- A fixed plate that connects nine turning cylinders to suction, then to delivery. One per product, 1,200 a year.
- Datum: its seat on the valve block, on the shaft axis. Seen from the running side, the cylinder block turns clockwise, with suction right and delivery left.
- Cylinder block: face dished to R400, at height 10 where its radius is 32. Ports on R41, 12 mm wide, each covering 34.8°.
- Valve block: kidney passages on R41, 13 mm wide, ±63° about the horizontal, in a 138 mm recess.
- Centring: a 50 mm bearing ring stands 3 mm out of the seat. An 8 mm pin, 4 mm proud, stands 56 mm below the axis.
- Shaft: 35 mm.
- Delivery 343 bar, suction about 1 bar, 1,950 rpm. Pressure in the cylinders must not jump.

The running face must match the block's dish, so it is a dome of R400, kept to a ring from R32 to R50. The plate is turned from 31CrMoV9, milled, nitrided and lapped to seal 343 bar.

Each port opens 10° late, behind a notch 2.5 mm wide and about 1 mm deep. The notch lets pressure change gradually. Between the end of one port and the next notch lie 35.9°, against 34.8° for a cylinder port, so suction and delivery are never joined.

On the delivery side, oil pressure tries to spread the plate. Two bridges, 6 and 7 mm wide, tie the inner and outer rings together there. They are sunk about 2 mm below the face, so the cylinders stay connected as they pass.

On the back only the ring from R32 to R50 touches; the rest is vented, so leaking oil cannot lift the plate. A recess takes the bearing ring, a rim slot the pin.

The model, in FreeCAD:

```python
"""Valve plate R."""

import FreeCAD as App
import Part
from FreeCAD import Vector
from math import cos, radians, sin, sqrt

Z = Vector(0, 0, 1)
PLATE_Y = 55
BLOCK_Y = 65
KIDNEY_R = 41
KIDNEY_W = 12
KIDNEY_ARC = 63
PLATE_R, PLATE_T, PLATE_PIN_R, PLATE_LANDS = 62, BLOCK_Y - PLATE_Y, 56, (32, 50)
FACE_R = 400
NEEDLE_OD = 50


def polar(r, angle):
    return Vector(r * cos(radians(angle)), r * sin(radians(angle)), 0)


def leg(hypotenuse, side):
    return sqrt(hypotenuse**2 - side**2)


def kidney(start, end, z=0, width=KIDNEY_W):
    """A curved slot with round ends, cut upwards from z."""
    r = width / 2
    inner, outer = KIDNEY_R - r, KIDNEY_R + r
    middle = (start + end) / 2
    arcs = [
        Part.Arc(polar(outer, start), polar(outer, middle), polar(outer, end)),
        Part.Arc(polar(outer, end), polar(KIDNEY_R, end) + polar(r, end + 90), polar(inner, end)),
        Part.Arc(polar(inner, end), polar(inner, middle), polar(inner, start)),
        Part.Arc(polar(inner, start), polar(KIDNEY_R, start) + polar(r, start - 90), polar(outer, start)),
    ]
    face = Part.Face(Part.Wire([arc.toShape() for arc in arcs]))
    return face.translated(Vector(0, 0, z)).extrude(Vector(0, 0, PLATE_T))


def face_z(r):
    """The height of the valve face at this radius, above its inner edge."""
    return leg(FACE_R, r) - leg(FACE_R, PLATE_LANDS[0])


PLATE_HOLE_R, PLATE_RIM, PLATE_RELIEF, PLATE_SPIGOT = 22, 6.5, 1, 3.5
NOTCH_W, NOTCH_Z, BRIDGE_Z, PIN_SLOT_DEPTH = 2.5, 8.2, 7, 4.5
PIN_SLOT_W = 8.2
BACK_RELIEF, BACK_VENT = 0.5, 10  # narrow lands behind the ports keep oil from lifting the plate
PORT_DELAY = 10  # degrees by which each port opens late, behind its notch


def plate_ports(hand):
    """The slots and round ports that go through, the delivery kidney over its sunk bridges, and the notches that ease the change of pressure."""
    def span(start, end):
        return sorted(90 - hand * (90 - a) for a in (start, end))

    opens = KIDNEY_ARC - PORT_DELAY
    slots = [span(-KIDNEY_ARC, opens), span(180 - KIDNEY_ARC, 182)]
    rounds = [polar(KIDNEY_R, 90 + hand * (90 + opens - 26 * k)) for k in range(2)]
    return slots, rounds, span(180 - KIDNEY_ARC, 180 + opens), [span(a + opens + 5, a + opens + 18) for a in (0, 180)]


hand = 1

slots, rounds, delivery, notches = plate_ports(hand)
inner, outer = PLATE_LANDS
low = PLATE_T - PLATE_RELIEF

# Turned body, drawn in the XZ plane
middle = (inner + outer) / 2
valve_face = Part.Arc(Vector(inner, 0, PLATE_T),
                      Vector(middle, 0, PLATE_T + face_z(middle)),
                      Vector(outer, 0, PLATE_T + face_z(outer))).toShape()
points = [(outer, PLATE_T + face_z(outer)), (outer + 1, PLATE_RIM), (PLATE_R, PLATE_RIM), (PLATE_R, BACK_RELIEF),
          (outer, BACK_RELIEF), (outer, 0), (inner, 0), (inner, BACK_RELIEF),
          (NEEDLE_OD / 2 + 0.1, BACK_RELIEF), (NEEDLE_OD / 2 + 0.1, PLATE_SPIGOT),
          (PLATE_HOLE_R, PLATE_SPIGOT), (PLATE_HOLE_R, low), (inner, low), (inner, PLATE_T)]
sides = Part.makePolygon([Vector(x, 0, z) for x, z in points])
plate = Part.Face(Part.Wire([valve_face] + sides.Edges)).revolve(Vector(0, 0, 0), Z, 360)

# Ports and notches
cuts = [kidney(*slot) for slot in slots]
cuts.append(kidney(*delivery, z=BRIDGE_Z))
cuts += [kidney(*notch, z=NOTCH_Z, width=NOTCH_W) for notch in notches]

# Pin slot, open at the rim
r = PIN_SLOT_W / 2
pin_end = Part.Arc(Vector(r, -PLATE_PIN_R, 0), Vector(0, r - PLATE_PIN_R, 0), Vector(-r, -PLATE_PIN_R, 0)).toShape()
pin_sides = Part.makePolygon([Vector(-r, -PLATE_PIN_R, 0), Vector(-r, -PLATE_R - 6, 0),
                              Vector(r, -PLATE_R - 6, 0), Vector(r, -PLATE_PIN_R, 0)])
cuts.append(Part.Face(Part.Wire([pin_end] + pin_sides.Edges)).extrude(Vector(0, 0, PIN_SLOT_DEPTH)))

# Back vent
cuts.append(Part.makeBox(BACK_VENT, 2 * PLATE_R, BACK_RELIEF, Vector(-BACK_VENT / 2, -PLATE_R, 0)))

# Round ports
cuts += [Part.makeCylinder((KIDNEY_W - 0.5) / 2, PLATE_T + 2, at - Z) for at in rounds]

for tool in cuts:
    plate = plate.cut(tool)

result = plate.removeSplitter()
Part.show(result)
```
